A small servo drives a robot's roll axis by a toothed belt, and something must hold the motor and let a fitter tension that belt.

Datum is the motor's axis, nominally 53.3 mm from the roll axis; call that direction x. The motor has a 60 mm square flange, a 49.8 mm pilot and four clearance holes for M4 on a 70 mm circle, on the diagonals. The housing has two flat pads with four M4 threads, at x = ±14 and y = ±39.

All this lies in a pocket whose walls are 34.7 mm away on the side away from the roll axis and 47 mm above and below, with 14 mm corner radii. The motor peaks at 0.96 N m on a pulley of 14.3 mm pitch radius. Make 1,000 a year.

At the motor's peak the belt's two strands differ by 0.96 / 0.0143 = 67 N. Tensioned to as much in each, they pull the motor with about 2 × 67 = 134 N, so strength decides nothing here. The threads do: 4.76 mm steel gives an M4 nearly seven turns. The plate is laser cut from S235, tapped and zinc-plated.

It measures 62 × 90 mm. A 50 mm hole centres the motor's pilot, and four M4 threads on the 70 mm circle take its screws. Four slots, 4.8 mm wide with 3 mm between their end centres, lie along x. The plate therefore slides straight away from the roll axis to tension the belt, and the four housing screws lock it.

The corners are rounded to 13 mm. Square ones would strike the pocket's 14 mm corners; these leave room for the plate to slide outward.

The model, in build123d:

```python
"""Roll motor plate."""

import math
from collections import namedtuple
from build123d import *

MOTOR_PLATE_T = 4.76
PITCH = {3: 0.5, 4: 0.7, 5: 0.8, 6: 1, 8: 1.25, 10: 1.5, 20: 2.5}
CUT = Mode.SUBTRACT


def polar(radius, angle):
    return radius * math.cos(math.radians(angle)), radius * math.sin(math.radians(angle))


def ring(circle, count, first=0):
    return [polar(circle / 2, first + 360 * k / count) for k in range(count)]


def grid(us, vs):
    return [(u, v) for u in us for v in vs]


def oblong(u0, u1, v0, v1, radius=0):
    return [(u0, v0, radius), (u1, v0, radius), (u1, v1, radius), (u0, v1, radius)]


def outline(corners):
    """A sketch through corners (u, v) or (u, v, radius)."""
    if not isinstance(corners, list):
        return corners
    points = [c[:2] for c in corners]
    turn = sum(a[0] * b[1] - b[0] * a[1] for a, b in zip(points, points[1:] + points[:1]))
    with BuildSketch() as sketch:
        Polygon(*points[::1 if turn > 0 else -1], align=None)
        for u, v, radius in (c for c in corners if len(c) > 2 and c[2]):
            fillet(sketch.vertices().sort_by_distance((u, v, 0))[0], radius)
    return sketch.sketch


def stadium(u0, u1, width):
    with BuildSketch() as sketch:
        with Locations(((u0 + u1) / 2, 0)):
            SlotCenterToCenter(u1 - u0, width)
    return sketch.sketch


def prism(plane, corners, height, draft=0, edge=0, mode=Mode.ADD):
    """Extrudes an outline from a plane, with draft and a rounded far edge."""
    way = plane.z_dir * math.copysign(1, height)
    face = plane * outline(corners).face()
    with BuildPart() as body:
        extrude(face if face.normal_at().dot(way) > 0 else -face, abs(height), taper=draft)
        if edge:
            fillet(body.faces().sort_by(Axis(plane.origin, way))[-1].edges(), edge)
    add(body.part, mode=mode)


def turned(profile, plane=Plane.XY, mode=Mode.ADD, arc=360):
    """Revolves corners (radius, height) about a plane's normal."""
    section = Plane(plane.origin, plane.x_dir, -plane.y_dir) * outline(profile).face()
    revolve(section, Axis(plane.origin, plane.z_dir), arc, mode=mode)


Feature = namedtuple("Feature", "kind points way d depth pitch lead")


def feature(kind, plane, spots, d, depth, side=1, pitch=0, lead=0):
    return Feature(kind, [plane.from_local_coords((u, v, 0)) for u, v in spots], plane.z_dir * side, d, depth, pitch, lead)


def tapped(plane, spots, size, depth, side=1, pitch=0, through=False):
    return feature("tap through" if through else "tap", plane, spots, size, depth, side, pitch or PITCH[size])


def cutter(f):
    """What one hole of a feature takes away, below z = 0."""
    r, floor = f.d / 2, -f.depth
    profile = [(0, 0), (r + f.lead, 0), (r, -f.lead)] if f.lead else [(0, 0), (r, 0)]
    profile += [(r, floor)]
    if f.kind == "tap":  # the tap drill runs on for three pitches
        core = r - f.pitch / 2
        profile += [(core, floor), (core, floor - 3 * f.pitch)]
        floor -= 3 * f.pitch + core * math.tan(math.radians(20))
    if f.kind == "ream":  # the drill runs on past the reamer
        profile += [(r - 0.1, floor), (r - 0.1, floor - 0.6)]
        floor -= 0.6 + (r - 0.1) * math.tan(math.radians(20))
    with BuildPart() as tool:
        turned(profile + [(0, floor)])
    return tool.part


def over(f, lift=0, frame=Location()):
    """The places of the screws of a feature, with their heads lift above it."""
    return [frame * Plane(p + f.way * lift, z_dir=f.way).location for p in f.points]


def machine(features):
    for f in features.values():
        if f.kind == "slot":
            start, end = f.points
            prism(Plane(start, end - start, f.way), stadium(0, (end - start).length, f.d), -f.depth, mode=CUT)
        else:
            tool = cutter(f)
            add([place * tool for place in over(f)], mode=CUT)


ROLL_PLATE_SPOTS = grid((-14, 14), (-39, 39))
SMALL_PILOT = 50
SMALL_CIRCLE = 70
ROLL_PLATE = oblong(-31, 31, -45, 45, 13)
SLOT_TRAVEL = 3
MOTOR_PLATE_CUTS = {"motor screws": tapped(Plane.XY, ring(SMALL_CIRCLE, 4, 45), 4, MOTOR_PLATE_T, -1, through=True)}
corners = ROLL_PLATE
spots = ROLL_PLATE_SPOTS

with BuildPart() as plate:
    prism(Plane.XY, corners, MOTOR_PLATE_T)
    with BuildSketch():
        Circle(SMALL_PILOT / 2)
        with Locations(*spots):
            SlotCenterToCenter(SLOT_TRAVEL, 4.8)
    extrude(amount=MOTOR_PLATE_T, mode=CUT)
    machine(MOTOR_PLATE_CUTS)

result = plate.part
```
